Pairs of idle rollers, one above and one below, keep a 25 mm aluminium bar on its line before and after a feeder, ahead of a furnace. This is one roller.

- Axle: a fixed, oiled steel sleeve, 15.9 mm in diameter and 67 mm long, between two washers of 24 mm diameter. Its axis lies 24 mm from the bar's axis, square to it.
- The opposite roller is the same, 48 mm away from axis to axis.
- The roller must touch the bar and lead it back to the middle.
- Bar speed: up to 15 m/min.
- Load: up to 160 N, when most of the sample still hangs out behind the guide.
- The bar brings heat back from the furnace and can be well above 160 °C at the pair next to it.
- Quantity: 4 a year, for one rig.

Heat rules out a plastic roller, and at 160 N a rolling bearing would be wasted. Brass C360 runs directly on the steel sleeve and is turned and reamed from bar in small numbers.

The bore is 16 mm, 0.1 mm over the sleeve. At full speed the roller turns at 15 / (2π × 0.0115) = 208 rpm, so the bore slides at 0.17 m/s under 0.15 MPa, which is light duty. The length is 66.2 mm, leaving 0.8 mm of end play between the washers.

The waist has a radius of 24 − 12.5 = 11.5 mm, so it just touches the bar, and 3.5 mm of wall remains over the bore. From there a shallow curve of about 50 mm radius rises to a 6 mm rim at each end, and the slope leads the bar back to the middle. The rims are 39 mm across, so 9 mm stays free between the two rollers.

The part in build123d (millimetres):

```python
"""Guide roller."""

from build123d import *

SAMPLE_D = 25  # the bar that rolls and guides are set for
CARRIER_W = 84
SIDE_T = 6
SPAN = CARRIER_W - 2 * SIDE_T
GUIDE_ROLLER_Z, GUIDE_ROLLER_D, GUIDE_ROLLER_RIM, GUIDE_ROLLER_BORE = 24, 39, 6, 16
GUIDE_SLEEVE_L = SPAN - 5  # a 2.5 mm washer at each end fills the rest of the span between the two side plates that hold the axle
GUIDE_ROLLER_L = GUIDE_SLEEVE_L - 0.8

r, end, bore = GUIDE_ROLLER_D / 2, GUIDE_ROLLER_L / 2, GUIDE_ROLLER_BORE / 2
rim = end - GUIDE_ROLLER_RIM
with BuildPart() as roller:
    with BuildSketch(Plane.XZ):
        with BuildLine():
            Polyline((r, rim), (r, end - 1), (r - 1, end), (bore, end), (bore, -end), (r - 1, -end), (r, 1 - end), (r, -rim))
            ThreePointArc((r, -rim), (GUIDE_ROLLER_Z - SAMPLE_D / 2, 0), (r, rim))  # waist
        make_face()
    revolve(axis=Axis.Z)

result = roller.part
```
